A small gearmotor in a prosthetic ankle turns a lead screw through this gear. It meshes with a brass wheel of 45 teeth, module 0.5, 25° right-hand helix, at 17.93 mm centres and a ratio of 2.25. Heights are from the housing's joint face: the wheel's teeth run from 0.7 to 3.7 mm.

A 6 × 12 × 4 mm ball bearing sits below, with its top at 0.3 mm, and a 3 × 7 × 3 mm one above, from 7 to 10 mm. The motor's 3 mm shaft comes from below and ends in a tang 1.96 mm thick, which reaches 2 mm into the lower bearing. Torque peaks at about 0.11 N m, in both directions, at up to 1,800 rpm in oil. The chamber leaves a radius of 6.9 mm. Five are wanted each year.

Ratio and centres leave 20 teeth with a left-hand helix, 12.0 mm over the tips. Gear and both journals are one piece of 42CrMo4, turned in line and then hobbed. Steel suits the smaller gear, whose teeth meet 2.25 times as often as the wheel's.

The teeth are 3 mm wide. A torque of 0.11 N m at 5.5 mm radius is 20 N, and 20 / (3 × 0.5 × 0.35) = 38 MPa at the tooth root. The shoulders beside the teeth are 7.8 and 4.2 mm across, below the 9.8 mm root diameter, so the hob runs out freely at both ends.

The lower journal's 6 mm leave room for a slot, 2 mm wide and 2.3 mm deep, milled into its end for the motor's tang. The slot passes torque without a coupling, and the pinion lifts off when the cap is open. The upper journal is 3 mm.

The model, in CadQuery:

```python
"""Pinion."""

import math
import cadquery as cq


def polar(radius, angle):
    return (radius * math.cos(math.radians(angle)), radius * math.sin(math.radians(angle)))


CEILING_Z = 7
MODULE = 0.5
HELIX = 25
PINION_TEETH = 20
BACKLASH = 0.05
GEAR_Z = 0.7
GEAR_W = 3
BEARING_TOP_Z = 0.3
TIP_D = 3
TANG_T = 2
TANG_L = 2
BEARINGS = {"top": (3, 7, 3, 4.3), "pinion": (6, 12, 4, 8.2)}  # bore, outside, width, inner ring or shaft washer


def pitch_radius(teeth):
    return MODULE * teeth / 2 / math.cos(math.radians(HELIX))


def helical_teeth(teeth, hand):
    """Involute teeth from GEAR_Z up; at their foot a gap lies on +x."""
    pitch = pitch_radius(teeth)
    pressure = math.atan(math.tan(math.radians(20)) / math.cos(math.radians(HELIX)))
    base, root, tip = pitch * math.cos(pressure), pitch - 1.25 * MODULE, pitch + MODULE

    def roll(r):
        a = math.acos(min(base / r, 1))
        return math.tan(a) - a

    def half(r):
        return math.degrees(math.pi / 2 / teeth - BACKLASH / 2 / pitch + roll(pitch) - roll(r))

    radii = (base, pitch, tip)
    outline = cq.Workplane("XY", origin=(0, 0, GEAR_Z))
    for k in range(teeth):
        mid = (k + 0.5) * 360 / teeth
        rise, fall = ([polar(r, mid + side * half(r)) for r in radii] for side in (-1, 1))
        feet = [polar(root, mid + turn) for turn in (-half(root), half(root))]
        outline = outline.moveTo(*feet[0]) if k == 0 else outline.lineTo(*feet[0])
        outline = (
            outline.lineTo(*rise[0])
            .threePointArc(rise[1], rise[2])
            .lineTo(*fall[2])
            .threePointArc(fall[1], fall[0])
            .lineTo(*feet[1])
        )
    twist = hand * math.degrees(GEAR_W * math.tan(math.radians(HELIX)) / pitch)
    return outline.close().twistExtrude(GEAR_W, twist)


def pinion_profile(blank):
    """The pinion with its two journals; blank is the radius under the teeth."""
    hub, tip = BEARINGS["pinion"][0] / 2, TIP_D / 2
    foot, top = BEARING_TOP_Z - BEARINGS["pinion"][2], CEILING_Z + BEARINGS["top"][2]
    return [
        (0, foot), (hub - 0.3, foot), (hub, foot + 0.3), (hub, BEARING_TOP_Z),
        (hub + 0.9, BEARING_TOP_Z), (hub + 0.9, GEAR_Z), (blank, GEAR_Z), (blank, GEAR_Z + GEAR_W),
        (tip + 0.6, GEAR_Z + GEAR_W), (tip + 0.6, CEILING_Z - 0.05), (tip, CEILING_Z - 0.05),
        (tip, top - 0.3), (tip - 0.3, top), (0, top),
    ]


shaft = (
    cq.Workplane("XZ")
    .polyline(pinion_profile(BEARINGS["pinion"][3] / 2))
    .close()
    .revolve(360, (0, 0, 0), (0, 1, 0))
)
slot = cq.Workplane("XY", origin=(0, 0, BEARING_TOP_Z - BEARINGS["pinion"][2])).box(
    10, TANG_T, TANG_L + 0.3, centered=(True, True, False)
)
pinion = helical_teeth(PINION_TEETH, -1).union(shaft).cut(slot)

result = pinion
```
